We need the first idler behind a micro servo's motor. It is the fastest idler, at about 5,300 rpm, and the least loaded: 3.4 mN·m at stall.

Measured from its underside:
- fixed steel pin, 1.0 across, through the centre;
- motor pinion at 5.0 on one side: acetal, 8 teeth, module 0.2, 25°, shift +0.25, teeth from -0.27 to 0.78; ratio 42:8;
- second idler at 6.0 on the other side: acetal wheel, 38 teeth, module 0.25, 25°, shift -0.3, from 0.98 to 1.78; ratio 38:10;
- round boss on that same axis, 2.9 across, up to 0.34;
- support face at -0.06 and the next gear on the pin at 2.16, with 0.06 float at each.

Greased teeth, dry use, -10 to +50 °C. Quantity: 300,000 a year.

Unfilled nylon is enough here. The second mesh carries only 3.4 / 1.25 = 2.7 N, for which I estimate 28 MPa at the pinion's roots; moist nylon bears about 45. It also runs against acetal on both sides, a good pairing at this speed.

The 42-tooth wheel is 8.68 mm across and 0.6 mm thick. Its edge clears the neighbouring boss by 6.0 - 4.34 - 1.45 = 0.21 mm. The thin face leaves 0.38 mm under the second idler's wheel, which overlaps it.

The ten-tooth pinion above reaches 2.04 mm, past the far face of the wheel it drives. A 1.9 mm ring ends at 2.10 mm and takes any contact with the gear on top.

Injection moulding forms it in one shot through three gates, sunk into the underside. The 1.03 mm bore needs a lapped core pin, because more play would add lash and less could bind.

The part in FreeCAD (millimetres):

```python
"""Gear A."""

import math
import FreeCAD as App
import Part
from FreeCAD import Vector

STAGE_1 = (0.2, 8, 42, 0.25, (0.95, 0.85), (0.95, 0.85))
STAGE_2 = (0.25, 10, 38, 0.3, (0.95, 0.85), (1.0, 0.85))
PRESSURE_ANGLE, BACKLASH = 25, 0.1  # each gear gives half the backlash, in modules
Z_DECK = 12.0
PAD_H = 0.26
FLOAT = 0.06
WHEEL_GAP = 0.38
RING_D = 1.9
THRUST_H = 0.06
A_FACE = 0.6
B_FACE = 0.8
Z_A = Z_DECK + PAD_H + FLOAT
Z_B = Z_A + A_FACE + WHEEL_GAP
Z_C = Z_B + B_FACE + WHEEL_GAP
BEARING_PLAY = 0.03
GATE_RING_R = 2.6
DIMPLE_D = 1.1
DIMPLE_DEPTH = 0.2
PIN_D = 1.0
PIN_CHAMFER = 0.1


def polar(radius, degrees):
    return Vector(radius * math.cos(math.radians(degrees)), radius * math.sin(math.radians(degrees)), 0)


def spur(module, teeth, shift, addendum, depth):
    """Involute teeth with full round roots that run smoothly into the flanks; one tooth points along +x."""
    alpha, pitch = math.radians(PRESSURE_ANGLE), 360 / teeth
    pitch_r = module * teeth / 2
    base_r, tip_r = pitch_r * math.cos(alpha), pitch_r + module * (shift + addendum)
    foot_r = max(base_r, pitch_r + module * (shift - depth))
    thickness = module * (math.pi / 2 + 2 * shift * math.tan(alpha) - BACKLASH / 2)

    def half_angle(radius):
        beta = math.acos(base_r / radius)
        return math.degrees(thickness / 2 / pitch_r + math.tan(alpha) - alpha - math.tan(beta) + beta)

    half_gap = math.radians(pitch / 2 - half_angle(foot_r))
    lean = half_gap + math.acos(base_r / foot_r)
    root_r = foot_r * (math.cos(half_gap) - math.sin(half_gap) * (1 - math.sin(lean)) / math.cos(lean))
    flank = [(r, half_angle(r)) for r in (foot_r, (foot_r + tip_r) / 2, tip_r)]
    edges = []
    for at in (n * pitch for n in range(teeth)):
        rise, fall = ([polar(r, at + side * half) for r, half in flank] for side in (-1, 1))
        gap = [fall[0], polar(root_r, at + pitch / 2), polar(foot_r, at + pitch - flank[0][1])]
        edges += [Part.Arc(*arc).toShape() for arc in (rise, [rise[2], polar(tip_r, at), fall[2]], fall[::-1], gap)]
    return Part.Face(Part.Wire(edges))


def pinion(stage):
    module, teeth, _, shift, heights, _ = stage
    return spur(module, teeth, shift, *heights)


def wheel(stage):
    module, _, teeth, shift, _, heights = stage
    return spur(module, teeth, -shift, *heights)


def gate_dimples(radius):
    """Three dimples in the wheel's underside, which keep the gates' pips from standing proud of it."""
    return [
        Part.makeCone(DIMPLE_D / 2, DIMPLE_D / 2 - DIMPLE_DEPTH / 2, DIMPLE_DEPTH, polar(radius, n * 120))
        for n in range(3)
    ]


driven = STAGE_1
face = A_FACE
driving = STAGE_2
height = Z_C - FLOAT - Z_A
axle_d = PIN_D

# A wheel of one stage under the pinion of the next, loose on its axle
bore_r = (axle_d + BEARING_PLAY) / 2
gear = wheel(driven).extrude(Vector(0, 0, face))
upper = pinion(driving).translated(Vector(0, 0, face))
gear = gear.fuse(upper.extrude(Vector(0, 0, height - THRUST_H - face)))
gear = gear.fuse(Part.makeCylinder(RING_D / 2, height)).removeSplitter()
gear = gear.cut(Part.makeCylinder(bore_r, height))
gear = gear.cut(Part.makeCone(bore_r + PIN_CHAMFER, bore_r, PIN_CHAMFER))
for dimple in gate_dimples(GATE_RING_R):
    gear = gear.cut(dimple)

result = gear.removeSplitter()
Part.show(result)
```
